The back of our outdoor equipment cabinet is a doorway 1,840 mm wide between the flanges of two side walls. Please design the member that closes its bottom edge; I'd like the same piece to close the top edge.

Datum: the outer rear face of the side walls, and the floor's top. The side walls are 2 mm steel with flanges 30 mm wide turned into the doorway, in the datum plane. These end 4.5 mm short of the floor and of the top edge, where the walls have level flanges of the same width, which end 4.5 mm short of the datum plane. A centre post of 2 mm sheet, also in that plane, must lap onto this member by 25 mm. The doors' foam seals press from 22 to 42 mm above the floor.

At the bottom it is welded to the floor plate. At the top its level face carries a foam strip 30 mm wide, squeezed by the lid. Loads are only those of the seals and of the post during handling. Rain must not get through the corners. Yearly need: 200.

One level face and one upright face are wanted, so this is an angle in 2 mm S235, laser-cut and bent once. The foot is 28 mm deep. It welds to the floor at the bottom; turned over at the top, it carries the lid's foam.

The upright is 40 mm high and stands 2 mm inside the datum plane, one sheet thickness. The side walls' flanges and the post can then lap over it and stay flush with each other. It backs 18 of the door seal's 20 mm.

At each end the upright runs on by 22 mm behind the side wall's flange, which gives a lapped corner to weld and seal instead of a butt joint. These tabs run down to the floor. A slot 1 mm wide and 10 mm high parts them from the bend, and the press tools end at the slots, so that the tabs stay flat. They pass the end of the side wall's own lower flange with 0.5 mm to spare.

Tabs that started above the bend, at 10 mm, would let rain in. The side wall's flange ends 4.5 mm short of the level face, which would leave an opening 30 mm wide. The wall's level flange ends as far short of the datum plane, so the opening would run on round the wall's outer corner. That is why the lowest 4 mm of each tab reach 5 mm further, as a toe that ends 1 mm from the wall's inner face. No gap wider than 1 mm is then left to weld.

At each of the four corners a full weld fills the 2 mm step in front of the toe, goes round the wall's corner, and closes the flange's edge up to the top of the slot. At the top edge it also closes the 0.5 mm between the toe and the wall's level flange. The welds are ground flush, so that the lid's foam lies flat, and all is sealed before painting.

The part in CadQuery (millimetres):

```python
"""Cabinet sill."""

import cadquery as cq

DECK_Y = 950
CAB_T = 2
CAB_FLANGE = 30
OPENING_Y = DECK_Y - CAB_FLANGE
SILL_H = 40
SLOT = 1  # parts the tabs from the bend; the press tools end there


def make_cabinet_sill():
    part = (
        cq.Workplane("XZ")
        .moveTo(-CAB_FLANGE, 0)
        .lineTo(-3 * CAB_T, 0)
        .tangentArcPoint((-CAB_T, 2 * CAB_T), relative=False)
        .lineTo(-CAB_T, SILL_H)
        .lineTo(-2 * CAB_T, SILL_H)
        .lineTo(-2 * CAB_T, 2 * CAB_T)
        .tangentArcPoint((-3 * CAB_T, CAB_T), relative=False)
        .lineTo(-CAB_FLANGE, CAB_T)
        .close()
        .extrude(OPENING_Y, both=True)
    )
    front = cq.Workplane("YZ", origin=(-2 * CAB_T, 0, 0))
    part = part.union(front.center(0, SILL_H / 2 + 5).rect(2 * OPENING_Y + 44, SILL_H - 10).extrude(CAB_T))  # laps behind the sides
    for side in (1, -1):
        for reach, height in ((22, SILL_H / 2), (27, 2 * CAB_T)):  # the tab runs down to the floor, and its toe into the wall's open corner
            part = part.union(
                front.center(side * (OPENING_Y + (reach + SLOT) / 2), height / 2)
                .rect(reach - SLOT, height)
                .extrude(CAB_T)
            )
    return part


result = make_cabinet_sill()
```
